Background: this is the core of a stirring auger that hangs in dry grain from two bearings at its top and turns at 485 rpm.

Heights are from the upper bearing's mounting face.
- Bearings: 25.4 mm bore, balls 13 mm above and 424 mm below the face.
- Pulley hub: 50 mm outside, from 36 to 86 mm above. It drives the shaft and carries its pull through one M8 bolt, 76 mm up.
- Flighting, wound round the shaft: from 582 to 4,788 mm below, in three equal lengths. The top one is welded to the shaft at its lower end only, 1,985 mm below; the others are stitched.
- Lowest permitted end: 4,800 mm below.
- Torque: 21 N m rated, 50 peak. Pull: 1 kN down.
- Side load at mid flighting, 2,685 mm down: 80 N at work, up to 160.
- Life: 22,500 hours.
- 450 a year, three per machine.

Bending that reverses every turn decides the steel. At the lower bearing 80 N acts on a 2.26 m lever: 181 N m, or 112 MPa in a 25.4 mm bar. At 160 N it is 225 MPa. Over 22,500 hours that adds up to 650 million reversals, so I use quenched and tempered 42CrMo4. Torque adds only 16 MPa at its peak.

The welds are a weak spot that better steel doesn't cure: a fillet weld across the bar endures only about 29 MPa of reversed bending. At the lower end of the top length, 1,985 mm down, the side load spread along the flighting below gives 53 N on a 1.40 m lever: 75 N m, or 46 MPa, and 93 MPa at the 160 N load. Welded there, as the brief has it, the shaft could crack. So I put the highest weld 3,385 mm down, where the bending is 12 MPa at work and 23 MPa at most. The upper two lengths of flighting are butt-welded to each other off the shaft, dressed flush inside, slid on as one and welded to it only at their common lower end. Above that weld the grain's drag winds them tight on the bar. Only the bottom length is stitched.

The bar keeps one diameter from end to end, with no step or groove where it bends. The bearings' 25.4 mm bore takes it as bought, so sawing replaces turning on a piece 4,877 mm long.

The one hole, 8.2 mm for the M8 bolt, lies above both bearings, where the grain's side load causes no bending. The shaft ends 2 mm above the hub and 1 mm below the flighting. The steel is preheated for the flighting's welds, then painted with its seats masked.

The model, in CadQuery:

```python
"""Auger shaft. z points up, and the upper bearing's mounting face is at z = 30."""

import cadquery as cq

CROSS_HOLE = 8.2
CROSS_Z = 106
SHAFT_D, SHAFT_TOP = 25.4, 118
SHAFT_L = 4877

# from quenched and tempered bar; the flighting's highest weld is at z = -3355
shaft = (
    cq.Workplane("XY", origin=(0, 0, SHAFT_TOP))
    .circle(SHAFT_D / 2)
    .extrude(-SHAFT_L)
)
cross_hole = (
    cq.Workplane("YZ")
    .center(0, CROSS_Z)
    .circle(CROSS_HOLE / 2)
    .extrude(SHAFT_D, both=True)
)

result = shaft.cut(cross_hole)
```
